- Seals the round cover at a robot's shoulder; oily coolant runs over it.
- All sizes are from the cover's axis.
- Turret side: a flat machined floor in a recess 150.6 mm across, with a way 126 mm across in the middle that must stay open for the robot's hub, 124 mm across, which passes through it with the cover off.
- Cover: aluminium, 150 mm across, with a stiff rim 7 mm thick that is flat from 118 mm outward.
- Four M4 screws on a 136 mm circle, 90 degrees apart, pass through. The finished gap between cover and floor is 1 mm.
- Static joint, opened only for service. 400 needed a year.

Coolant and oil point to nitrile rubber. The cover's rim is stiff enough to press a solid sheet, so no foam is needed: 1.2 mm sheet in the 1 mm gap is squeezed by a sixth.

A steel-rule die cuts it flat in one stroke. The outside is 150 mm, the same as the cover, so the recess centres it. The opening is 126 mm, the same as the way behind it, so the band is 12 mm wide and nothing hangs into the bore until the cover is screwed down. Rubber keeps its volume: at 1 mm high the band wants to be 14.4 mm wide, and the recess gives it only 0.3 mm outside, so it swells about 2 mm into the bore. That does no harm: the way must be clear for the robot's hub, 124 mm across, which goes in before the gasket, and whose screw heads then end 34 mm below the floor.

The four holes are 4.5 mm. On the 136 mm circle they leave 2.75 mm of rubber towards the opening and 4.75 mm outside, so the band stays whole on both sides of every screw.

The part in build123d (millimetres):

```python
"""Shoulder gasket."""

import math
from typing import NamedTuple
from build123d import *

def polar(radius, angle):
    return radius * math.cos(math.radians(angle)), radius * math.sin(math.radians(angle))


def ring(pcd, count, start=0):
    return [polar(pcd / 2, start + 360 * k / count) for k in range(count)]


TOP = Plane.XY
UP = (Align.CENTER, Align.CENTER, Align.MIN)
CLEAR = {3: 3.4, 4: 4.5, 5: 5.5, 6: 6.6, 8: 9, 10: 11}  # ISO 273 medium
DRILL_POINT = math.tan(math.radians(20))  # of a 140 degree drill


def stand(side, points, height):
    return [side.location * Pos(u, v, height) for u, v in points]


class Holes(NamedTuple):
    """Holes that are "drilled" or "reamed" (through, or blind with the drill's point), or "spot" faces."""
    note: str
    side: Plane
    points: list
    d: float
    top: float
    floor: float
    kind: str = "drilled"
    blind: bool = False

    def waste(self):
        with Locations(*stand(self.side, self.points, self.floor - (not self.blind and self.kind != "spot"))):
            Cylinder(self.d / 2, self.top - self.floor + 1.2, align=UP)
            if self.blind:
                Cone(self.d / 2, 0, self.d / 2 * DRILL_POINT, align=UP, rotation=(180, 0, 0))


def machine(features):
    """Cuts the features from the part that is being built."""
    with BuildPart() as chips:
        for feature in features:
            feature.waste()
    add(chips.part, mode=Mode.SUBTRACT)


GASKET_SHEET = 1.2
SHOULDER_COVER_D = 150
SHOULDER_COVER_PCD = 136
HUB_FLANGE = (124, 10)


def clear(note, points, screw, thick):
    return Holes(note, TOP, points, CLEAR[screw], thick, 0)


d = SHOULDER_COVER_D
opening = HUB_FLANGE[0] + 2
screws = ring(SHOULDER_COVER_PCD, 4)

with BuildPart() as part:
    Cylinder(d / 2, GASKET_SHEET, align=UP)
    machine([Holes("opening", TOP, [(0, 0)], opening, GASKET_SHEET, 0), clear("screws", screws, 4, GASKET_SHEET)])

result = part.part
```
